Tunnel for the brush roller of a robot vacuum cleaner. Datum: machine centre; x left, y rearward, h up from the floor.

- Roller: axis along x at y 19.5, h 20; swept radius 21.2; from x = -73.3 to 68.3. It shifts 4.1 mm to the left to come out downward.
- Left bearing cap: x 68.7 to 75.8, 14 wide, with its foot 14.5 above the axis.
- Gear case on the right, face at x = -78: 13 mm collar on the axis, 2.2 mm screws at (y 40.5, h 41) and (-8, 15).
- Dirt leaves rearward through 100 × 13.5 mm, centred on x = -2.5, h 31 to 44.5. A gasket 3 mm wide, glued on round this port, seals against the bin.
- Posts for 2.6 mm screws, 5.6 across, tops at h 17.5: (-15, -8.6), (58, -8.6), (85.8, 45), (-81.8, 46.8).
- An air duct is screwed on at (-55, 38) and (50, 38), h 57.2.
- A guard snaps in from below, with two hooks 10 mm wide at the front (x = -47 and 42, h 16.7) and four barbs 3.7 mm wide at the rear (x = -53.7, -34.9, 29.9 and 48.7, h 10.8).
- 1,600 Pa suction. 100,000 a year.

The tunnel follows the roller at a radius of 22.5 mm, 1.3 mm outside the bristles, so dirt is carried round and not left in a corner. Past the top, the roof rises by 7° toward the rear and meets the rear wall 1.8 mm above the port's upper edge.

ABS at 1.7 mm is enough: suction on a roof of 157 × 53 mm is only about 13 N. The shape opens downward, and side slides form the port, the guard's windows and the gear case's holes.

A wall of 1.7 mm can't hold the gear case's screws, so solid blocks behind the two seats give pilot holes 7.2 mm deep. Hoods fit over the four posts, which locate the housing as it is lowered and keep the screws outside the dirt.

At the left end, ribs form a cradle for the bearing cap. It takes the cap's foot and leaves the roller its 4.1 mm of shift. The rear wall is carried down to meet the guard, so less air leaks in there.

The part in FreeCAD (millimetres):

```python
"""Roller housing, drawn upside down: x and y are the brief's, and z = 79 - h."""

import math
import FreeCAD as App
import Part
from FreeCAD import Vector

WALL = 2.4
DRAFT = 0.7
SLOPE = math.tan(math.radians(DRAFT))
SIDES = (1, -1)  # left, right
MID, SMALL = 2.6, 2.2  # thread-forming screws
PILOT = {MID: 2.1, SMALL: 1.8}
CLEAR = {MID: 3.0}
BOSS = {MID: 5.6, SMALL: 4.8}
BASE = 70  # the flat underside
INSIDE = BASE - WALL
ROLLER, ROLLER_X, ROLLER_L = (19.5, 59), -2.5, 141.6
LATCH_X = 41.8
LATCH_W = 13.6
HOOK_X = 44.5
HOOK_W = 10
HOOK_Z = 62.3
BARB_Z = 68.2
TUNNEL, TUNNEL_R, TUNNEL_WALL, ROOF_Z = (-76.3, 80.3, -3, 50), 22.5, 1.7, 32.8
PORT_W = 100
PORT_Z = (34.5, 48)
PORT_Y = 48.9
TOWERS, TOWER_Z = ((-15, -8.6), (58, -8.6), (85.8, 45), (-81.8, 46.8)), 61.5
ROLLER_CASE_X = 78
ROLLER_EARS = ((40.5, 38), (-8, 64))
CAP_W = 14
CAP_FOOT = 14.5
ROLLER_SHIFT = 4.1
DUCT_Z = (9.2, 21.8)
DUCT_SCREWS = ((-55, 38), (50, 38))
GASKET_WEB = 3
X, Z = Vector(1, 0, 0), Vector(0, 0, 1)


def polar(at, r, turn):
    return at[0] + r * math.cos(math.radians(turn)), at[1] + r * math.sin(math.radians(turn))


def drawn(x0, x1, y0, y1, z0, z1, true=None):
    """The oblong drawn from z0 to z1, narrowing by the draft on its way. It has its true size at z0, or at true."""
    y0, y1 = sorted((y0, y1))
    return lengthwise(x0, x1, -y1, -y0, z0, z1, true).rotated(Vector(), X, 90)


def lengthwise(x0, x1, z0, z1, y0, y1, true=None):
    """An (x, z) oblong drawn along y, with the same draft."""
    way = 1 if y1 > y0 else -1
    true = y0 if true is None else true
    low, high = sorted((y0, y1))
    a, b = (low - true) * way * SLOPE, (high - true) * way * SLOPE
    return Part.makeWedge(x0 + a, low, z0 + a, z0 + b, x0 + b,
                          x1 - a, high, z1 - a, z1 - b, x1 - b)


def posts(points, d, z0, z1, true=None):
    way = 1 if z1 > z0 else -1
    true = z0 if true is None else true
    r0, r1 = (d / 2 - (z - true) * way * SLOPE for z in (z0, z1))
    return [Part.makeCone(r0, r1, abs(z1 - z0), Vector(x, y, z0), Z * way) for x, y in points]


def bores(points, d, z0, z1):
    return [Part.makeCylinder(d / 2, abs(z1 - z0), Vector(x, y, min(z0, z1))) for x, y in points]


def pilots(mouths, screw, depth, way):
    """Cored holes for thread-forming screws, with a lead-in."""
    r = PILOT[screw] / 2
    holes = []
    for mouth in mouths:
        lead_in = Part.makeCone(r + 0.3, r, 0.31, mouth - way * 0.01, way)
        core = Part.makeCone(r, r - depth * 0.0095, depth - 0.3, mouth + way * 0.3, way)
        holes.append(lead_in.fuse(core))
    return holes


def across(at, d, x0, x1):
    """A disc at (y, z) drawn straight along x."""
    return Part.makeCylinder(d / 2, x1 - x0, Vector(x0, *at), X)


PORT_SEAT_Z = PORT_Z[1] + GASKET_WEB + 0.5  # the rear wall steps in here, to seat the gasket


def tunnel(grow, open_by=0):
    """The room that the roller turns in: round at the front, with a roof that rises to the dirt port."""
    y, z = ROLLER
    r, rise = TUNNEL_R + grow, 263
    crown, step = polar(ROLLER, r, rise), (PORT_Y + grow, PORT_SEAT_Z + TUNNEL_WALL - grow)
    rear, back = TUNNEL[3] + 8, step[0] - (step[1] - ROOF_Z + grow) * SLOPE
    roof = (back, crown[1] + (back - crown[0]) * math.tan(math.radians(rise - 270)))
    front = Vector(-100, y - r, z)
    arc = Part.Arc(front, Vector(-100, *polar(ROLLER, r, 225)), Vector(-100, *crown)).toShape()
    corners = [crown, roof, step, (rear, step[1]), (rear, 80), (y - r, 80), (y - r, z)]
    lines = Part.makePolygon([Vector(-100, *p) for p in corners])
    section = Part.Face(Part.Wire([arc, *lines.Edges]))
    x0, x1, y0, y1 = TUNNEL
    room = drawn(x0 - grow, x1 + grow, y0 - grow, y1 + grow, INSIDE + open_by, 20, true=INSIDE)
    return section.extrude(Vector(200, 0, 0)).common(room)


def port_outline(grow, height):
    x0, x1 = ROLLER_X - PORT_W / 2 + 2, ROLLER_X + PORT_W / 2 - 2
    y0, y1 = PORT_Z[0] + 2, PORT_Z[1] - 2
    centres = ((x1, y1), (x0, y1), (x0, y0), (x1, y0))
    arcs = [Part.makeCircle(2 + grow, Vector(x, y, height), Z, 90 * k, 90 * k + 90)
            for k, (x, y) in enumerate(centres)]
    edges = []
    for arc, following in zip(arcs, arcs[1:] + arcs[:1]):
        edges += [arc, Part.makeLine(arc.valueAt(arc.LastParameter), following.valueAt(following.FirstParameter))]
    return Part.Wire(edges)


def housing_windows():
    """Dirt port and the windows that the guard's barbs catch in."""
    outlines = [port_outline((y - TUNNEL[3]) * SLOPE, -y) for y in (80, PORT_Y - 1)]
    windows = [Part.makeLoft(outlines, True, True).rotated(Vector(), X, 90)]
    for latch in (-LATCH_X, LATCH_X):
        for s in SIDES:
            x = ROLLER_X + latch + s * (LATCH_W / 2 + 2.6)
            windows.append(lengthwise(x - 2.4, x + 2.4, BARB_Z - 5.4, BARB_Z + 0.1, 80, PORT_Y - 1, true=TUNNEL[3]))
    return windows


def hook_windows():
    half, z = (HOOK_W + 0.2) / 2, HOOK_Z - 1.3
    return [lengthwise(ROLLER_X + x - half, ROLLER_X + x + half, z - 1.4, z + 1.4, -40, TUNNEL[2] + 1, true=TUNNEL[2])
            for x in (-HOOK_X, HOOK_X)]


def towers(points, screw, rim, seat):
    """Hoods that sit over screw bosses: what is added, and what is cored out."""
    way = 1 if seat > rim else -1
    return posts(points, BOSS[screw] + 4, rim, seat + way * 1.8), [*posts(points, BOSS[screw] + 0.8, rim - way, seat, true=rim), *bores(points, CLEAR[screw], seat - way, seat + way * 3)]


def ear_pilots():
    return pilots([Vector(-ROLLER_CASE_X, y, z) for y, z in ROLLER_EARS], SMALL, 7.2, X)


def make_roller_housing():
    left, right = TUNNEL[0] - TUNNEL_WALL, TUNNEL[1]
    hoods, hollows = towers(TOWERS, MID, INSIDE, TOWER_Z)
    (back_y, back_z), (front_y, front_z) = ROLLER_EARS
    added = [*hoods, *posts(DUCT_SCREWS, BOSS[MID], ROOF_Z + 1.5, DUCT_Z[1], true=DUCT_Z[1])]
    # Flat seats for the gear case
    added.append(drawn(left, left + 8.2, front_y - 2.2, front_y + 2.2, INSIDE, front_z - 2.4))
    added.append(drawn(left + 0.1, left + 1.8, front_y, TUNNEL[2] - 0.5, INSIDE, front_z - 2))
    added.append(across((back_y, back_z), BOSS[SMALL], left, left + 1))
    housing = tunnel(TUNNEL_WALL).multiFuse(added).removeSplitter()
    housing = housing.cut(tunnel(0, 1))
    added = [drawn(left + 1, left + 8.2, back_y - 2.2, back_y + 2.2, ROOF_Z, back_z + 2.4)]
    # the rear wall goes on to meet the guard
    added.append(Part.makeBox(right - TUNNEL[0] - 0.4, TUNNEL_WALL, BASE - 0.1 - INSIDE,
                              Vector(TUNNEL[0] + 0.2, TUNNEL[3], INSIDE)))
    # Cradle of the roller's cap; it reaches in furthest under the foot, where the roller's end passes over it
    y, z = ROLLER
    half, end = CAP_W / 2 + 0.1, ROLLER_X + ROLLER_L / 2 + ROLLER_SHIFT
    cradle = [drawn(x, right + 2, y + s * half, y + s * (half + 1.6), 30, top, true=z - CAP_FOOT)
              for s in SIDES for x, top in ((end + 0.1, z + 6), (end - 1.5, z - 12.4))]
    cradle += [drawn(end - 1.4, right + 2, y + s * 2.4, y + s * 4, 30, z - CAP_FOOT - 0.02, true=z - CAP_FOOT)
               for s in SIDES]
    limit = tunnel(TUNNEL_WALL / 2)
    added += [rib.common(limit) for rib in cradle]
    housing = housing.multiFuse(added).removeSplitter()
    duct_pilots = pilots([Vector(px, py, DUCT_Z[1]) for px, py in DUCT_SCREWS], MID, ROOF_Z - 1 - DUCT_Z[1], Z)
    for hole in [*hollows, *housing_windows(), *hook_windows(), *duct_pilots,
                 across(ROLLER, 13.3, left - 1, left + 3), *ear_pilots()]:
        housing = housing.cut(hole)
    return housing.removeSplitter()


result = make_roller_housing()
Part.show(result)
```
